Lower half of a small thrown robot's body; 500 a year. Datum: centre of the seam plane, x across, y to the nose, z outward.
- Upper half: seam 93 × 163 mm, corners R15; M3 screws at (±37.2, ±70.6). A groove 2.3 deep along its seam holds a 1 mm sealing cord.
- Four 25 mm axle tubes along x in the seam, at y = ±51; a fall from 6 m loads each at its wheel, x = ±66.5, with up to 2.5 kN along z or 5.1 kN along y. Each tube has a block 25.4 wide, from x = ±32.5 to ±41.5 and up to z = 17.5. The blocks' 7 mm spigots reach z = 20 at (±37, ±51 ±8).
- Two cells, 18.4 × 64.8 to 65.3, along y at x = ±9.6, changed from outside; a 7 mm wide spring contact at each end. A pull ribbon, 10 × 0.15, passes under both.
- Laminate plate, 3 thick, on z = 20, screwed to the spigots, with an opening for the hatch.
- Hatch on z = 20: M4 screws at (±24, −20), hooks 11 wide at (±17, 43) that catch under the plate's edge.
- Circuit board at z = −4.4, screws at (0, ±27), with a 3.4 mm hole at (7, −18.5) for a peg that keys it. The contacts' 2.6 mm tabs reach it through the bay's floor.
- Camera units 51 wide at both ends, with tongues to x = ±28 at y = ±65.6. Each is a pod behind a bezel, with a 1 mm rubber seal between them that also presses on the shell.
- 3 mm lamps at (±22, 53); 7.4 mm aerial at (−31.5, −76.8).
- Keeps out splashes and dust.

The shell must take blows from the axle tubes, hold the cells and still seal. Polycarbonate is tough enough to be thrown, and injection moulding forms the many seats in one piece. The skin is 2.5 mm, with sides leaning 2° for release.

- The side walls thicken round each tube, so the tube bears on a seat about 7 mm long, with an O-ring groove in it. These walls are nearly three times as thick as the skin and can sink or hold voids: gate the mould near them, and saw the first mouldings through there.
- The seats' strength is not proven. The blow falls on the wheel, about 21 mm outside the seat's middle. If only the spigots held the tube's inner end, 5.1 kN would press the seat with 5.1 × (66.5 − 37) ÷ (45 − 37) = 19 kN. On 25 × 4.8 = 120 mm² that is 157 MPa, and polycarbonate yields near 65 MPa. The plates take part of this moment through the spigots' screws, but how much is not known. By the same sum, 2.5 kN along z gives 9.2 kN and 77 MPa, also above yield. Drop a robot with milled shells from 6 m, nose first and flat on its back, before the mould is cut.
- The battery bay is 38.6 × 72.3 mm and opens outward. End stops 65.6 mm apart leave 0.3 to 0.8 mm of play and take the cells' blow beside the contacts.
- Ribs at y = ±36.8, 1.5 mm thick at their thin edge, carry the bay's end walls to the tube seats, so the bay does not hang from the thin skin alone.
- Two round scoops, 11 mm deep, take the ends of the ribbon that lifts the cells out. They leave about 5.6 mm beside a cell, too little for a finger to lift it.
- A tongue, 1.1 wide and 1.5 high, locates the upper half and squeezes its sealing cord from 1 to 0.8 mm.
- The eight spigot holes would not seal by themselves: 0.1 mm of play round each spigot leads from under the plate into the body. So each hole's outer mouth has a 0.5 mm chamfer, which is filled with neutral silicone whenever the plate goes on. The upper half's spigot holes have the same play, and its designer is asked for the same chamfer.
- Screws that are undone in service go into holes for heat-set inserts.

The model, in build123d:

```python
"""Bottom shell, drawn with its outside up: "above", "upper" and "roof" mean toward +z, out of the robot's underside."""

from functools import cache
from math import cos, radians, sin, tan
from build123d import *

AXLE_Y = 51  # half the wheelbase: 2 mm between the tyres of one side
SIDES = (1, -1)
DRAFT, LEAST_DRAFT = 0.75, 0.55  # degrees: on bosses and ribs; in seats and on long walls
BODY_L, BODY_W, NOSE_R = 163, 93, 20
NOSE_Y = BODY_L / 2 - NOSE_R
WALL = 2.5
ROOF = NOSE_R - WALL
SIDE_DRAFT, EDGE_ROUND = 2, 2.6
CORNER_R, CORNER_TOP_R = 15, 4.5  # in plan, at the seam and under the plate
AXLE_PAD, AXLE_PAD_R, AXLE_PAD_X = 34, 11, 48.4
GUARD_X, GUARD_W, GUARD_MID_W, GUARD_FLANK, GUARD_BLEND = 30, 3.6, 8.2, 20, 1
GUARD_CENTRE, GUARD_R = (60, 2.2), 20.8  # y, z and radius of the ribs' crest
DIMPLE_AT, DIMPLE, DIMPLE_DEEP = (21.7, 71.9), (6.6, 2.8), 0.7
CORNER_AT = (37.2, 70.6)
TONGUE_IN = 1.3
TONGUE_W = 1.1
TONGUE_H = 1.5
SEAM_X = BODY_W / 2 - TONGUE_IN - TONGUE_W / 2  # the middle of the tongue: cords and O-rings seal in this one plane
AERIAL_AT = (-31.5, 76.8)
AERIAL_STEM, AERIAL_ROOM, AERIAL_FLOOR = (4, 4.5), 8.4, 1.6
NEST_H, NEST_W, NEST_PLAY = 3, 1.5, 0.1  # the ribs round each drive's block
SEAT_Y = (AXLE_Y - 17, AXLE_Y + 14.5)  # the thick wall round each tube
INSERT_M3 = (3, 5, 4)
INSERT_M4 = (4, 8.2, 5.6)
PLATE_T = 3
PLATE_Y = 64
PLATE_TOP = NOSE_R + PLATE_T
SCREW_X = 37
SCREW_PAIR = 16
PLATE_SCREWS = [(s * SCREW_X, e * AXLE_Y + k * SCREW_PAIR / 2) for e in SIDES for s in SIDES for k in SIDES]
TILT, LOOK_AT = 18, (0, -71.1, 5.65)  # the window's middle
LOOK = Plane(LOOK_AT, x_dir=(1, 0, 0), z_dir=(0, -cos(radians(TILT)), sin(radians(TILT))))
BEZEL_X = 25.55
BEZEL_LOW = -14
BEZEL_TAPER = 1.5
BEZEL_SCREWS = [(s * 21.1, z) for z in (16.2, -8.2) for s in SIDES]
BEZEL_BACK = LOOK.offset(-3)
POD_TONGUE_X, POD_TONGUE_Y, POD_TONGUE_Z = 28, (-66.6, -64.6), (-7, 4)
POD_BOSS = 4.6
POD_BOSS_L = 6.6
NOSE_PLAY = 0.15  # beside a bezel
SEAL_T = 1
SEAL_ROOM = 0.8
SEAL_TOP = 17.9
PILOT_D = 1.8  # for 2.2 mm thread-forming screws
CELL_D, CELL_L, CELL_X = 18.4, 65, 9.6  # IEC 18650 with a flat top; the bay takes cans of 64.8 to 65.3
CELL_Z = NOSE_R - CELL_D / 2
BAY, BAY_WALL, BAY_FLOOR = (38.6, 72.3), 2, NOSE_R - CELL_D - 0.2
SADDLE_Y = 20
BAY_RIB_Y, BAY_RIB_T, BAY_RIB_END = 36.8, 1.5, 12  # the ribs from the bay's corners: place, thickness at the inner edge, and how far from the seam that edge ends at the tubes' seats
STOP_X, STOP_W, STOP_TOP, STOP_SPAN = 4.7, 1.8, 17, 65.6  # the end stops on both sides of each leaf, and the room between them at the floor
MARK, MARK_Y, MARK_DEEP = (5, 1.2), 26, 0.3  # plus and minus in the floor
FINGER_HOLES, FINGER_D, FINGER_DEEP = [(s * 15.5, 0) for s in SIDES], 18, 11  # for lifting the cells out
HATCH = (58, 86)
HATCH_X = 24
HATCH_Y = -20  # the screws take two thirds of the cells' blow, and the hooks one third
HATCH_SCREWS = [(s * HATCH_X, HATCH_Y) for s in SIDES]
HOOK_X, HOOK_W, HOOK_L, HOOK_T = 17, 11, 3, 1.7
LOW_LAMPS, LOW_LAMP_Z = [(s * 22, 53) for s in SIDES], 16.5
CONTACT_TAB = 2.6
CONTACT_Y = 35.9  # its back
BATTERY_BOARD_Z = 4.4
BATTERY_SCREWS = [(0, s * 27) for s in SIDES]
PEG_AT = (7, 18.5)
PEG_D = 3
PEG_TOP = 7
TUBE_D = 25
BLOCK_Z = (32.5, 41.5)
BLOCK_W = 25.4
SPIGOT_D = 7  # round each plate screw: it passes through the shell, so that the plate is screwed to metal
SPIGOT_MOUTH = 0.5  # chamfer of each spigot's hole, filled with neutral silicone whenever the plate goes on
ORING_Z, ORING_CORD = SEAM_X, 1.5


def outline(*corners):
    """A flat figure through (u, v) corners; a third number rounds that corner."""
    with BuildSketch() as figure:
        Polygon(*[c[:2] for c in corners], align=None)
        for u, v, *radius in corners:
            if radius:
                fillet(figure.vertices().sort_by_distance((u, v, 0))[0], radius[0])
    return figure.sketch


def both_sides(*corners):
    """The same, symmetric about v, from the corners of its right half."""
    return outline(*corners, *[(-c[0], *c[1:]) for c in reversed(corners)])


def posts(places, d, start, end, mode=Mode.ADD, plane=Plane.XY, draft=DRAFT):
    """Drafted bosses or cored holes: d across at start, narrowing toward end."""
    with BuildSketch(plane.offset(start)) as rounds:
        with Locations(*places):
            Circle(d / 2)
    extrude(rounds.sketch, amount=end - start, taper=draft, mode=mode)


def insert_holes(places, size, z, spare, draft=LEAST_DRAFT):
    """Holes for heat-set inserts, which melt into them, from height z; spare is the room under each, and its sign their direction."""
    _, length, hole = size
    way = 1 if spare > 0 else -1
    posts(places, hole + 0.6 * length * tan(radians(draft)), z, z + way * length + spare, Mode.SUBTRACT, draft=draft)


def y_on(plane, z):
    """Where a plane that leans with the camera crosses height z."""
    return plane.origin.Y + (z - plane.origin.Z) * tan(radians(TILT))


@cache
def hull(inset=0.0):
    """The body above the seam, set in from its skin: round noses, drafted sides and blended corners."""
    with BuildPart() as part:
        for angle in range(0, 91, 10):
            rise, reach = sin(radians(angle)), cos(radians(angle))
            z = (NOSE_R - inset) * rise
            x = BODY_W / 2 - inset - z * tan(radians(SIDE_DRAFT)) - (EDGE_ROUND - 0.7 * inset) * (angle / 90) ** 5
            with BuildSketch(Plane.XY.offset(z)):
                RectangleRounded(2 * x, 2 * (NOSE_Y + (NOSE_R - inset) * reach), CORNER_TOP_R + (CORNER_R - CORNER_TOP_R) * reach**2 - inset)
        loft()
    return part.part


def seam_band(inset, width):
    """A band that follows the seam."""
    with BuildSketch() as band:
        RectangleRounded(BODY_W - 2 * inset, BODY_L - 2 * inset, CORNER_R - inset)
        RectangleRounded(BODY_W - 2 * (inset + width), BODY_L - 2 * (inset + width), CORNER_R - inset - width, mode=Mode.SUBTRACT)
    return band.sketch


def nose_gap(height):
    """The section of the gap that a bezel fills."""
    lean = tan(radians(BEZEL_TAPER))
    return Plane.XZ * both_sides((BEZEL_X + NOSE_PLAY + 3 * lean, -3), (BEZEL_X + NOSE_PLAY - height * lean, height))


@cache
def shell_openings():
    """What passes through either shell at the seam: a bezel high at one end and low at the other, and the four axles with their O-rings."""
    groove_r, groove_w = TUBE_D / 2 + 0.8 * ORING_CORD, 1.35 * ORING_CORD
    seat = outline((BLOCK_Z[1], 0), (AXLE_PAD_X + 1, 0), *[(x, TUBE_D / 2 + 0.1) for x in (AXLE_PAD_X + 1, ORING_Z + groove_w / 2)],
                   (ORING_Z + groove_w / 2 - 0.1, groove_r), (ORING_Z - groove_w / 2 + 0.1, groove_r), *[(x, TUBE_D / 2 + 0.1) for x in (ORING_Z - groove_w / 2, BLOCK_Z[1])])
    with BuildPart() as part:
        for y in (AXLE_Y, -AXLE_Y):
            revolve(Pos(0, y) * seat, Axis((0, y, 0), (1, 0, 0)))
        mirror(about=Plane.YZ)
        extrude(Pos(0, -PLATE_Y + 0.1) * nose_gap(PLATE_TOP), amount=NOSE_R)
        extrude(Pos(0, PLATE_Y + NOSE_R) * nose_gap(0.1 - BEZEL_LOW), amount=NOSE_R)
    return part.part


def guard(width):
    """A rib that runs from the plate's edge over the round end at +y, the robot's front, and fades into it."""
    y, z = GUARD_CENTRE
    flank = 4 * tan(radians(GUARD_FLANK))
    with BuildPart() as rib:
        revolve(Pos(0, y, z) * both_sides((width / 2 + flank, GUARD_R - 4), (width / 2, GUARD_R, 0.6)), Axis((0, y, z), (1, 0, 0)), 85)
        split(bisect_by=Plane((0, PLATE_Y + 0.3, NOSE_R), z_dir=(0, 1, -0.1)))
    return rib.part


def drive_nest():
    """Ribs under the roof that lead one drive's block in, and the seat in the side wall on which its tube bears when the wheel is struck."""
    inner, outer, side = BLOCK_Z[0] - NEST_PLAY - NEST_W, BLOCK_Z[1] + NEST_PLAY, BODY_W / 2
    near, (first, last) = AXLE_Y - BLOCK_W / 2 - NEST_PLAY - NEST_W, SEAT_Y
    with BuildPart() as nest:
        extrude(Pos(Z=ROOF + 0.5) * outline((inner, near), (side, near), (side, NOSE_Y), (inner, NOSE_Y)), amount=NEST_H + 0.5, dir=(0, 0, -1), taper=DRAFT)
        extrude(outline((outer, first), (side, first), (side, last), (outer, last)), amount=NOSE_R, taper=-LEAST_DRAFT)
        add(hull(WALL / 2), mode=Mode.INTERSECT)
    return nest.part


def drive_room():
    """The pocket for one drive's block."""
    with BuildSketch() as plan:
        with Locations((sum(BLOCK_Z) / 2, AXLE_Y)):
            Rectangle(BLOCK_Z[1] - BLOCK_Z[0] + 2 * NEST_PLAY, BLOCK_W + 2 * NEST_PLAY)
    with BuildPart() as room:
        extrude(Pos(Z=ROOF) * plan.sketch, amount=-ROOF, taper=-LEAST_DRAFT)
    return room.part


@cache
def half_shell():
    """What both shells share: skin, axle pads, guard ribs, the pods' guides, the drives' nests and the plate screws' holes."""
    with BuildPart() as guides:
        front, back = POD_TONGUE_Y
        with BuildSketch():
            add(outline((BEZEL_X - 1, back + 1.9), (BEZEL_X - 1, -BODY_L / 2), (BEZEL_X + 1.7, -BODY_L / 2), (BEZEL_X + 1.7, front - 1.7), (POD_TONGUE_X + 1.9, front - 1.7), (POD_TONGUE_X + 1.9, back + 1.9)))
        extrude(amount=NOSE_R, taper=-LEAST_DRAFT)
        mirror(about=Plane.XZ)
        for way, z in zip(SIDES, POD_TONGUE_Z):  # the slots end short of the nose seal
            with BuildSketch():
                with Locations((BEZEL_X, -way * (front + back) / 2)):
                    Rectangle(2 * (POD_TONGUE_X + 0.3 - BEZEL_X), back - front + 0.3)
            extrude(amount=abs(z) + 0.2, taper=LEAST_DRAFT, mode=Mode.SUBTRACT)
        mirror(about=Plane.YZ)
        extrude(nose_gap(PLATE_TOP), amount=BODY_L, both=True, mode=Mode.SUBTRACT)
        add(hull(WALL / 2), mode=Mode.INTERSECT)
    with BuildPart() as nests:
        add(drive_nest())
        mirror(about=Plane.YZ)
        mirror(about=Plane.XZ)
    with BuildPart() as rooms:
        add(drive_room())
        mirror(about=Plane.YZ)
        mirror(about=Plane.XZ)
    with BuildPart() as pads:
        with BuildSketch(Plane.YZ.offset(BLOCK_Z[1])):
            with Locations((AXLE_Y, 0), (-AXLE_Y, 0)):
                RectangleRounded(AXLE_PAD + 2.4, AXLE_PAD + 2.4, AXLE_PAD_R)
        extrude(amount=AXLE_PAD_X - BLOCK_Z[1], taper=10)
        split(bisect_by=Plane((AXLE_PAD_X, 0, 0), z_dir=(-1, 0, -tan(radians(SIDE_DRAFT)))))
        fillet([e for f in pads.faces().filter_by(lambda f: f.normal_at().X > 0.99) for e in f.edges()], 1.2)
        split(bisect_by=Plane.XY)
        mirror(about=Plane.YZ)
    with BuildPart() as shell:
        add(hull())
        add(pads.part)
        add([guard(GUARD_MID_W), *[Rot(0, 0, turn) * Pos(s * GUARD_X, 0) * guard(GUARD_W) for turn in (0, 180) for s in SIDES]])
        fillet([e for e in shell.edges(Select.NEW) if abs(e.center().Y) > PLATE_Y + 1], GUARD_BLEND)
        add(hull(WALL), mode=Mode.SUBTRACT)
        add([guides.part, nests.part])
        add(rooms.part, mode=Mode.SUBTRACT)
        for s in SIDES:
            with BuildPart(mode=Mode.SUBTRACT):
                with BuildSketch(Plane.XY.offset(NOSE_R)):
                    with Locations((s * DIMPLE_AT[0], DIMPLE_AT[1])):
                        RectangleRounded(*DIMPLE, 0.9)
                extrude(amount=-NOSE_R / 2, taper=1)
                posts([(NOSE_Y, 0)], 2 * (NOSE_R - DIMPLE_DEEP), -BODY_W / 2, BODY_W / 2, Mode.SUBTRACT, Plane.YZ, 0)
        posts(BEZEL_SCREWS[:2], POD_BOSS + 0.3, PLATE_Y + 0.5, PLATE_Y - POD_BOSS_L - 0.3, Mode.SUBTRACT, Plane.XZ, 0)  # room for the pod's upper bosses
        extrude(Pos(0, y_on(BEZEL_BACK.offset(-SEAL_ROOM), SEAL_TOP)) * nose_gap(SEAL_TOP), amount=2 * SEAL_T, mode=Mode.SUBTRACT)  # the nose seal's seat
        posts(PLATE_SCREWS, SPIGOT_D + 2 * NEST_PLAY, NOSE_R, ROOF, Mode.SUBTRACT, draft=-LEAST_DRAFT)
        posts(PLATE_SCREWS, SPIGOT_D + 2 * (NEST_PLAY + SPIGOT_MOUTH), NOSE_R, NOSE_R - SPIGOT_MOUTH, Mode.SUBTRACT, draft=45)  # room for the silicone
    return shell.part


def corner_places():
    return [(s * CORNER_AT[0], e * CORNER_AT[1]) for e in SIDES for s in SIDES]


def corner_bosses(d, draft=DRAFT):
    """Four bosses that stand on the seam, each tied to its corner by a rib."""
    with BuildPart() as bosses:
        with BuildSketch():
            with Locations(CORNER_AT):
                Circle(d / 2)
                Rectangle(2 * WALL + 2, 1.2, rotation=40, align=(Align.MIN, Align.CENTER))
        extrude(amount=NOSE_R, taper=-draft)
        mirror(about=Plane.YZ)
        mirror(about=Plane.XZ)
        add(hull(WALL / 4), mode=Mode.INTERSECT)
    return bosses.part


def aerial_recess(more=0.0):
    """The plan of the recess in the bottom shell in which the aerial hangs."""
    with BuildSketch() as plan:
        with Locations((AERIAL_AT[0], -AERIAL_AT[1] - AERIAL_ROOM / 2)):
            SlotCenterToCenter(AERIAL_ROOM, AERIAL_ROOM + 2 * more, rotation=90)
    return plan.sketch


def hook_places():
    return [(s * HOOK_X, HATCH[1] / 2) for s in SIDES]


def contact_places():
    return [(s * CELL_X, e * CONTACT_Y) for e in SIDES for s in SIDES]


def cell_stops():
    """Ribs that take both cells' ends in a landing, so that no leaf is pressed flat or let go."""
    face, end = STOP_SPAN / 2, BAY[1] / 2 + 1
    with BuildPart() as stops:
        with BuildSketch(Plane.XY.offset(BAY_FLOOR)):
            with Locations(*[(s * CELL_X, e * (face + end) / 2) for s in SIDES for e in SIDES]):
                with GridLocations(2 * STOP_X, 0, 2, 1):
                    Rectangle(STOP_W, end - face)
        extrude(amount=STOP_TOP - BAY_FLOOR, taper=LEAST_DRAFT)
        chamfer(stops.edges().group_by(Axis.Z)[-1].filter_by(lambda e: abs(e.center().Y) < face + 1), 1.5)
    return stops.part


def bay_ribs():
    """They carry the bay's end walls on to the tubes' seats, and take the cells' blow when the robot lands on its back."""
    top, corner, seat = BAY_FLOOR - BAY_WALL, BAY[0] / 2 + BAY_WALL, BLOCK_Z[1] + 1
    with BuildPart() as ribs:
        with BuildSketch(Plane.XY.offset(top)):
            with Locations((0, BAY_RIB_Y)):
                Rectangle(2 * seat, BAY_RIB_T)
        extrude(amount=ROOF + 0.5 - top, taper=-LEAST_DRAFT)
        extrude(Plane.XZ * both_sides((corner, top), (seat, BAY_RIB_END), (seat, NOSE_R)), amount=AXLE_Y, both=True, mode=Mode.INTERSECT)
        mirror(about=Plane.XZ)
    return ribs.part


floor = BAY_FLOOR - BAY_WALL
with BuildPart() as recess_wall:
    extrude(aerial_recess(1.4), amount=NOSE_R, taper=-DRAFT)
    add(hull(WALL / 3), mode=Mode.INTERSECT)
with BuildPart() as saddles:
    with BuildSketch(Plane.XY.offset(BAY_FLOOR)):
        with Locations((0, SADDLE_Y), (0, -SADDLE_Y)):
            Rectangle(BAY[0] + 1, 1.4)
    extrude(amount=6, taper=DRAFT)
    posts([(s * CELL_X, CELL_Z) for s in SIDES], CELL_D, -CELL_L / 2, CELL_L / 2, Mode.SUBTRACT, Plane.XZ, 0)
with BuildPart() as shell:
    add(half_shell())
    # Battery bay, open to the outside
    with BuildSketch(Plane.XY.offset(ROOF + 0.5)):
        RectangleRounded(BAY[0] + 2 * BAY_WALL, BAY[1] + 2 * BAY_WALL, 2 + BAY_WALL)
    extrude(amount=floor - ROOF - 0.5, taper=DRAFT)
    posts(HATCH_SCREWS, 2 * INSERT_M4[2] - 0.6, ROOF + 0.5, NOSE_R - INSERT_M4[1] - WALL)
    posts(FINGER_HOLES, FINGER_D + 2 * BAY_WALL, ROOF + 0.5, NOSE_R - FINGER_DEEP - BAY_WALL)
    add(bay_ribs())
    with BuildSketch(Plane.XY.offset(ROOF + 0.5)):
        with Locations(*[(x, y - 0.8) for x, y in hook_places()]):
            RectangleRounded(HOOK_W + 4, 2 * HOOK_L + 6, 1)
    extrude(amount=-WALL)
    with BuildSketch(Plane.XY.offset(NOSE_R)):
        RectangleRounded(*BAY, 2)
    extrude(amount=BAY_FLOOR - NOSE_R, taper=DRAFT, mode=Mode.SUBTRACT)
    posts(FINGER_HOLES, FINGER_D, NOSE_R, NOSE_R - FINGER_DEEP, Mode.SUBTRACT)
    with BuildSketch(Plane.XY.offset(NOSE_R)):
        with Locations(*[(x, y - 0.6) for x, y in hook_places()]):
            RectangleRounded(HOOK_W + 0.8, 2 * HOOK_L + 2.4, 0.8)
    extrude(amount=-HOOK_T - 1.1, mode=Mode.SUBTRACT)
    add([saddles.part, cell_stops()])
    with BuildSketch(Plane.XY.offset(BAY_FLOOR)):  # which way each cell lies
        with Locations(*[(s * CELL_X, e * MARK_Y) for s in SIDES for e in SIDES]):
            Rectangle(*MARK)
        with Locations(*[(s * CELL_X, s * MARK_Y) for s in SIDES]):
            Rectangle(*MARK, rotation=90)
    extrude(amount=-MARK_DEEP, mode=Mode.SUBTRACT)
    insert_holes(HATCH_SCREWS, INSERT_M4, NOSE_R, -0.8, draft=0)
    with BuildSketch(Plane.XY.offset(BAY_FLOOR)):
        with Locations(*[(x, y - 0.5 * y / CONTACT_Y) for x, y in contact_places()]):
            Rectangle(CONTACT_TAB + 0.2, 1)
    extrude(amount=-BAY_WALL, mode=Mode.SUBTRACT)
    posts(BATTERY_SCREWS, 4.8, floor, -BATTERY_BOARD_Z)
    posts(BATTERY_SCREWS, 4.4, BAY_FLOOR, BAY_FLOOR + 1.6)
    posts(BATTERY_SCREWS, PILOT_D, -BATTERY_BOARD_Z, BAY_FLOOR, Mode.SUBTRACT, draft=0)
    posts([(PEG_AT[0], -PEG_AT[1])], PEG_D, floor + 0.5, -PEG_TOP)
    # Seats of the lower lamps
    posts(LOW_LAMPS, 6, ROOF + 0.5, LOW_LAMP_Z + 1, draft=0)
    posts(LOW_LAMPS, 3.1, LOW_LAMP_Z, NOSE_R, Mode.SUBTRACT, draft=0)
    # Corner bosses, the aerial's recess and the seam's tongue
    add(corner_bosses(7.2))
    add(recess_wall.part)
    extrude(Pos(Z=AERIAL_FLOOR) * aerial_recess(), amount=PLATE_TOP, taper=-DRAFT, mode=Mode.SUBTRACT)
    posts([(AERIAL_AT[0], -AERIAL_AT[1])], AERIAL_STEM[0] + 0.1, 0, AERIAL_FLOOR, Mode.SUBTRACT, draft=0)  # its stem is potted in this hole
    insert_holes(corner_places(), INSERT_M3, 0, 0.2)
    posts(corner_places(), 3.6, 0, 13, Mode.SUBTRACT)
    extrude(seam_band(TONGUE_IN, TONGUE_W), amount=-TONGUE_H)
    add(shell_openings(), mode=Mode.SUBTRACT)

result = shell.part
```
